Each swinging hammer of a flail rotor hangs between two upright plates on the rotor's tube. This is that plate; both of a pair are alike.

From the rotor's axis:
- the tube is 133 mm in diameter
- the hammer's pivot lies at 100 mm radius, on an M16 bolt that clamps a hard bush between the plates
- the hammer's eye is 44 mm in diameter

At 2,500 rpm a hammer pulls outward with about 9.5 kN, shared by its two plates. It also strikes stones and stumps, which loads the plates sideways and along the rotor's turn. All plates must weigh the same, for balance. A rotor has 56 of them, so we need 3,360 a year.

Centrifugal pull is steady and modest. Each plate takes 4.75 kN from the hammer, 0.9 kN from its half of the bolt, nut and bush (0.26 kg together, at 100 mm radius) and 0.5 kN from its own tip: 6.15 kN in all. Beside the bolt hole at least 18 mm of metal is left on each side, so 8 mm plate sees 6,150 / (2 x 18 x 8) = 21 MPa. The rest of the strength is for stones.

The foot is a hollow arc that fits the 133 mm tube and spans about 70 mm of it, which gives a long weld against blows in the direction of turn. From there the plate narrows toward the tip. It ends at 126 mm radius, 4 mm beyond the hammer's eye, so stones meet the plate before the eye. Tip corners are rounded to 20 mm.

The hole is 16.5 mm, close on the M16 bolt. S355 welds readily, and laser cutting keeps the plates of a rotor nearly equal in weight.

The model, in build123d:

```python
"""Hammer lug."""

import math
from build123d import *

ROTOR_D = 133
HAMMER_R = 100
HAMMER_W = 40
HAMMER_LUG_T = 8
HAMMER_BUSH = (24, 16.5, HAMMER_W + 1)  # outside, bore, length


def rounded(corners):
    """The closed line through (point, radius) corners."""
    edges, ends = [], []
    for k, (point, radius) in enumerate(corners):
        back, on = (corners[k - 1][0] - point).normalized(), (corners[(k + 1) % len(corners)][0] - point).normalized()
        half = math.acos(back.dot(on)) / 2
        reach = radius / math.tan(half) if radius else 0
        ends.append((point + back * reach, point + (back + on).normalized() * (radius / math.sin(half) - radius) if radius else None, point + on * reach))
    for k, (start, middle, end) in enumerate(ends):
        if (start - ends[k - 1][2]).length > 1e-6:
            edges.append(Edge.make_line(ends[k - 1][2], start))
        if middle is not None:
            edges.append(Edge.make_three_point_arc(start, middle, end))
    return Wire(edges)


def outline(points):
    """A face for a sketch, through (u, v) or (u, v, radius) corners."""
    return Face(rounded([(Vector(*p[:2]), p[2] if len(p) > 2 else 0) for p in points]))


def holes(points, diameter):
    """Cuts round holes out of the open sketch."""
    with Locations(*[p[:2] for p in points]):
        Circle(diameter / 2, mode=Mode.SUBTRACT)


with BuildPart() as plate:  # the rotor's axis is at the origin
    with BuildSketch():
        add(outline([(40, -38), (HAMMER_R + 26, -22, 20), (HAMMER_R + 26, 22, 20), (40, 38)]))
        holes([(0, 0)], ROTOR_D)
        holes([(HAMMER_R, 0)], HAMMER_BUSH[1])
    extrude(amount=HAMMER_LUG_T / 2, both=True)

result = plate.part
```
